This frame holds the works of a car door check inside a damp door, on two M8 screws whose seats face 20° at (31.5, 9) and 123° at (-68, 25.4); the second screw has a 24 mm washer under its head. Positions are x, z in mm from the lever's pivot, angles anticlockwise from x. At the pivot it takes a rivet, 5.8 mm thick in one side and 6.8 mm in the other, for a lever 29.4 mm wide; at (-44.5, 38.8) it takes a 5.8 mm pin with a roller on a sleeve 20.7 mm long. Two springs of 2.1 mm wire hook on at (-95, -2), 30 mm either side of the middle, and pull up to 147 N each toward 32°, while a 12 mm arm passes through along z beside the roller. At the door's stop the pivot is pulled with 3.8 kN toward 99° and the roller pin with 3 kN toward 178°; 40,000 frames are needed a year.

Two pins need support at both ends, so the frame is a U: an end wall for one screw and two cheeks. At 40,000 a year it is a progressive-die pressing in 2.5 mm S355MC, a cold-forming grade that takes the 2 mm inside radius of the bends, zinc-plated. Half of 3.8 kN on a 5.8 mm pin bears at 1,900/(5.8 × 2.5) = 131 MPa.

The cheeks stand 30 mm apart inside, which leaves the lever 0.6 mm of play. At the roller, joggled ears step in 4.5 mm a side to a 21 mm gap, so the sleeve slips in. A bulge below the pivot leaves at least 6 mm of sheet under its holes, where the straight edge would leave 2 mm.

The tabs for the springs lie at 33°, almost in line with the pull, so the sheet is loaded edgewise. Two flaps fold inward over each other, form the second screw seat and are spot-welded, which ties the cheeks into a box. Holes of 10.5 mm take weld nuts. The outer flap has a 20 mm opening over its nut, so this nut needs a 22.5 mm flange, and the screw its 24 mm washer, to clamp the flaps round the opening. Four holes in each cheek save about 23 g.

The model, in CadQuery:

```python
"""Bracket."""

import cadquery as cq
from math import cos, radians, sin, tan


def polar(origin, length, angle):
    return origin[0] + length * cos(radians(angle)), origin[1] + length * sin(radians(angle))


def frame(origin, angle):
    """Gives the place that lies u along and v across a slanted line."""
    return lambda u, v: polar(polar(origin, u, angle), v, angle + 90)


PIVOT = (0, 0)
SHEET, BEND_R, CORNER_R = 2.5, 2, 1.25
BEND_OUT = BEND_R + SHEET
FORK_WIDTH = 26  # over the guide roller's ears
PIN_HOLE = 6
PIVOT_HOLE = 7
ROLLER_D = 15
TRACK_R = 70  # the arm's smooth edge
DOOR_AXIS = (-107, 41)  # the door's hinge, taken as the centre of the smooth edge
GUIDE = polar(DOOR_AXIS, TRACK_R - ROLLER_D / 2, -2)
WIDTH, BOTTOM = 35, -5.5
BULGE_HALF, BULGE_APEX, BULGE_R = 10, -14.5, 14
CHEEK_HOLES = [((19, 6.5), 10), ((-13.5, 9.5), 9.5), ((-35.5, 12.5), 19), ((-59.5, 10.3), 14.5)]
WALL, WALL_LEAN, WALL_HEIGHT = (31.5, 9), 20, 24  # the middle of the end wall's outer face
WAIST_AT, WAIST_R, CHIN_AT, CHIN_R, DROOP_X, DROOP_R = -21.5, 28, -9.4, 15, -62, 100
SLOPE = 33  # of flaps, ears and tabs, whose sizes run along and across it from the guide roller
FLAP_AT, FLAP_LENGTH, FLAP_TOP, FLAP_OPENING = -27, 28, 1.5, 20
FLAP_HIGH, FLAP_LOW = FLAP_AT + FLAP_LENGTH / 2, FLAP_AT - FLAP_LENGTH / 2
REAR_FLAP_END = 13  # the front flap is folded down on the rear one, and spot-welded to it
SPOT_AT, SPOT_D, SPOT_DEPTH = (FLAP_LOW + 5, 10), 6, 0.15  # the electrode's dent
EAR_R, SHOULDER, SHOULDER_FOOT, SHOULDER_R = 7.5, 10, -19, 5
JOG_AT, JOG_ANGLE = -5.6, 50
JOG_FLAT = ((WIDTH - FORK_WIDTH) / 2 - (2 * BEND_R + SHEET) * (1 - cos(radians(JOG_ANGLE)))) / sin(radians(JOG_ANGLE))
JOG_FOOT = JOG_AT - (2 * BEND_R + SHEET) * sin(radians(JOG_ANGLE)) - JOG_FLAT * cos(radians(JOG_ANGLE))
TAB_TOP, TAB_END, TAB_TIP, TAB_ROOT, LIP_END, LIP_Y = -5.5, -65, -59.5, -53.5, -45, 21
RELIEF = 1.5  # slots reach so far past a bend
NUT_HOLE = 10.5
SPRING_Y, TIP_Y, SEAT_DEPTH = 30, 34, 1.5
slope = frame(GUIDE, SLOPE)
wall = frame(WALL, WALL_LEAN)


def side_plane(origin, angle):
    """A side view whose x runs along a slanted line."""
    return cq.Plane((origin[0], 0, origin[1]), (cos(radians(angle)), 0, sin(radians(angle))), (0, -1, 0))


def face_plane(origin, angle, v):
    """The face that stands v across a slanted line: x along the line, y through the product."""
    side = side_plane(origin, angle)
    return cq.Plane(side.origin + side.yDir * v, side.xDir, side.yDir)


def end_plane(origin, angle, u):
    """The section u along a slanted line: x through the product, y across the line."""
    side = side_plane(origin, angle)
    return cq.Plane(side.origin + side.xDir * u, (0, 1, 0), side.xDir)


def outline(corners):
    """A face from corners (x, y) or (x, y, radius)."""
    sketch = cq.Sketch().face(cq.Wire.makePolygon([cq.Vector(*c[:2]) for c in corners], close=True))
    for x, y, radius in (c for c in corners if len(c) == 3):
        sketch = sketch.vertices(cq.selectors.NearestToPointSelector((x, y, 0))).fillet(radius).reset()
    return sketch


def bend_section(y, v, turn):
    """A square bend from an upright sheet, whose outside is at y, into one whose top is at v."""
    return (
        cq.Sketch()
        .push([(y + turn * BEND_OUT, v - BEND_OUT)])
        .circle(BEND_OUT)
        .circle(BEND_R, mode="s")
        .reset()
        .push([(y + turn * BEND_OUT / 2, v - BEND_OUT / 2)])
        .rect(BEND_OUT, BEND_OUT, mode="i")
        .reset()
    )


def web_section(width):
    """The web of a U with its two bends; its outside is at x = 0."""
    outer, inner, leg = width / 2, width / 2 - SHEET, -2 * BEND_OUT
    return (
        outline([(leg, -outer), (0, -outer, BEND_OUT), (0, outer, BEND_OUT), (leg, outer),
                 (leg, inner), (-SHEET, inner, BEND_R), (-SHEET, -inner, BEND_R), (leg, -inner)])
        .push([(-BEND_OUT / 2, 0)])
        .rect(BEND_OUT, width, mode="i")
        .reset()
    )


def spring_seat(edge, inward):
    """Corners of a round-bottomed vee in an edge, from the tip toward the root."""
    half = SEAT_DEPTH + CORNER_R * tan(radians(22.5))
    return [(edge, SPRING_Y + half, CORNER_R), (edge + inward * half, SPRING_Y, CORNER_R), (edge, SPRING_Y - half, CORNER_R)]


def flap_top(side):
    return FLAP_TOP if side < 0 else FLAP_TOP - SHEET


def flap_corners(side):
    """Side -1 is the front; y is measured toward the flap's own cheek."""
    root, end = WIDTH / 2 - BEND_OUT, -WIDTH / 2 if side < 0 else -REAR_FLAP_END
    return [(FLAP_HIGH, root), (FLAP_HIGH, end, CORNER_R), (FLAP_LOW, end, CORNER_R), (FLAP_LOW, root)]


def cheek_edges(side):
    """A cheek's outline in four runs from the end wall round to it again; ear, flap and tab stand between them."""
    flap, tab, slot = flap_top(side) - BEND_OUT, TAB_TOP - BEND_OUT, JOG_FOOT - RELIEF
    return (
        [wall(-BEND_OUT, WALL_HEIGHT / 2), (*wall(WAIST_AT, WALL_HEIGHT / 2), WAIST_R),
         (*slope(SHOULDER, SHOULDER_FOOT), SHOULDER_R), slope(SHOULDER, JOG_FOOT)],
        [slope(-EAR_R, JOG_FOOT), (*slope(-EAR_R, slot), CORNER_R), (*slope(FLAP_HIGH, slot), CORNER_R), slope(FLAP_HIGH, flap)],
        [slope(FLAP_LOW, flap), (*slope(FLAP_LOW, tab - RELIEF), CORNER_R), (*slope(LIP_END, tab - RELIEF), CORNER_R), slope(LIP_END, tab)],
        [slope(TAB_END, tab), (*slope(TAB_END, tab - SHEET), BEND_R), (DROOP_X, BOTTOM, DROOP_R),
         (-BULGE_HALF, BOTTOM, CORNER_R), (0, BULGE_APEX, BULGE_R), (BULGE_HALF, BOTTOM, CORNER_R),
         (*wall(CHIN_AT, -WALL_HEIGHT / 2), CHIN_R), wall(-BEND_OUT, -WALL_HEIGHT / 2)],
    )


def cheek_holes(side):
    return [*CHEEK_HOLES, (PIVOT, PIN_HOLE if side < 0 else PIVOT_HOLE)]


EAR_CORNERS = [(SHOULDER, JOG_AT), (EAR_R - 1, EAR_R, EAR_R), (-EAR_R, EAR_R, EAR_R), (-EAR_R, JOG_AT)]
TAB_CORNERS = [(LIP_END, WIDTH / 2 + BEND_R), (LIP_END, LIP_Y, CORNER_R), (TAB_ROOT, LIP_Y, CORNER_R), (TAB_TIP, TIP_Y, CORNER_R),
               (TAB_END, TIP_Y, CORNER_R), *spring_seat(TAB_END, 1), (TAB_END, WIDTH / 2 + BEND_R)]

half = WIDTH / 2

# End wall
bracket = (
    cq.Workplane(face_plane(WALL, WALL_LEAN, 0))
    .placeSketch(web_section(WIDTH))
    .extrude(WALL_HEIGHT / 2, both=True)
)

# Cheeks
for side in (-1, 1):
    sketch = outline(sum(cheek_edges(side), []))
    for place, d in cheek_holes(side):
        sketch = sketch.push([place]).circle(d / 2, mode="s").reset()
    cheek = (
        cq.Workplane("XZ", origin=(0, side * (half - SHEET / 2), 0))
        .placeSketch(sketch)
        .extrude(SHEET / 2, both=True)
    )
    bracket = bracket.union(cheek)

# Joggled ears for the guide roller
foot, top = (half - BEND_OUT, JOG_FOOT), (FORK_WIDTH / 2 + BEND_R, JOG_AT)  # the centres of the two bends
joggle = (
    cq.Workplane(end_plane(GUIDE, SLOPE, -EAR_R))
    .moveTo(*polar(foot, BEND_R, 0))
    .threePointArc(polar(foot, BEND_R, JOG_ANGLE / 2), polar(foot, BEND_R, JOG_ANGLE))
    .lineTo(*polar(top, BEND_OUT, 180 + JOG_ANGLE))
    .threePointArc(polar(top, BEND_OUT, 180 + JOG_ANGLE / 2), polar(top, BEND_OUT, 180))
    .lineTo(*polar(top, BEND_R, 180))
    .threePointArc(polar(top, BEND_R, 180 + JOG_ANGLE / 2), polar(top, BEND_R, 180 + JOG_ANGLE))
    .lineTo(*polar(foot, BEND_OUT, JOG_ANGLE))
    .threePointArc(polar(foot, BEND_OUT, JOG_ANGLE / 2), polar(foot, BEND_OUT, 0))
    .close()
    .extrude(EAR_R + SHOULDER)
)
ear = (
    cq.Workplane(side_plane(GUIDE, SLOPE))
    .workplane(offset=-(FORK_WIDTH - SHEET) / 2)
    .placeSketch(outline(EAR_CORNERS).circle(PIN_HOLE / 2, mode="s"))
    .extrude(SHEET / 2, both=True)
    .union(joggle)
)
bracket = bracket.union(ear).union(ear.mirror("XZ"))

# Mounting flaps
for side in (-1, 1):
    bend = (
        cq.Workplane(end_plane(GUIDE, SLOPE, FLAP_LOW))
        .placeSketch(bend_section(side * half, flap_top(side), -side))
        .extrude(FLAP_LENGTH)
    )
    flap = (
        cq.Workplane(face_plane(GUIDE, SLOPE, flap_top(side)))
        .placeSketch(outline([(u, side * y, *r) for u, y, *r in flap_corners(side)]))
        .extrude(-SHEET)
    )
    bracket = bracket.union(bend).union(flap)

# Spring tabs
bend = (
    cq.Workplane(end_plane(GUIDE, SLOPE, TAB_END))
    .placeSketch(bend_section(half - SHEET, TAB_TOP, 1))
    .extrude(LIP_END - TAB_END)
)
tab = (
    cq.Workplane(face_plane(GUIDE, SLOPE, TAB_TOP))
    .placeSketch(outline(TAB_CORNERS))
    .extrude(-SHEET)
    .union(bend)
)
bracket = bracket.union(tab).union(tab.mirror("XZ"))

# Opening in the front flap
opening = cq.Workplane(face_plane(slope(FLAP_AT, 0), SLOPE, FLAP_TOP)).circle(FLAP_OPENING / 2).extrude(-SHEET)
bracket = bracket.cut(opening)

# Spot weld from flap to flap
spot = cq.Workplane(face_plane(GUIDE, SLOPE, FLAP_TOP)).moveTo(*SPOT_AT).circle(SPOT_D / 2).extrude(-SPOT_DEPTH)
bracket = bracket.cut(spot)

# Holes for the weld nuts, in the end wall and the rear flap
for seat in (end_plane(WALL, WALL_LEAN, 0), face_plane(slope(FLAP_AT, 0), SLOPE, flap_top(1))):
    bracket = bracket.cut(cq.Workplane(seat).circle(NUT_HOLE / 2).extrude(-SHEET))

result = bracket
```
